Each rear wheel of a floor scrubbing robot turns on two 6205 ball bearings, on a fixed axle 25 mm thick. This part keeps the bearings' inner rings apart while the axle's end nut clamps them.
- The bearings' outer rings sit against a shoulder in the hub that is 22 mm long.
- The inner rings measure 33.6 mm outside at their faces; the seals and outer rings beyond them turn.
- Clamping force of the nut: 15 kN.
- It must slide over the axle by hand.
- The hub is open to damp and detergent.
- Needed: 600 a year.

The length matters most. At 22 mm it equals the hub's shoulder, so the nut's force runs from inner ring to inner ring through the spacer. A shorter one would let the nut press the balls sideways against their tracks.

Steel tube is nearly the finished part, and only needs facing square to length on a lathe. The bore of 26 mm leaves 0.5 mm all round the axle. The outside of 32 mm stays within the inner ring's face and so can't rub on the turning outer ring.

That leaves a 3 mm wall with 273 mm² of section: 15 kN gives 55 MPa, far below the yield of S235. Tumbling takes off the burrs that would hold the rings out of square, and zinc plating keeps off rust.

CAD program (CadQuery, mm):

```python
"""Wheel spacer."""

import cadquery as cq

HUB_L = 52
WHEEL_BEARING = (25, 52, 15)
WHEEL_SPACER = (32, 26, HUB_L - 2 * WHEEL_BEARING[2])


def sleeve(d, bore, length):
    return cq.Workplane("XY").circle(d / 2).circle(bore / 2).extrude(length)


result = sleeve(*WHEEL_SPACER)
```
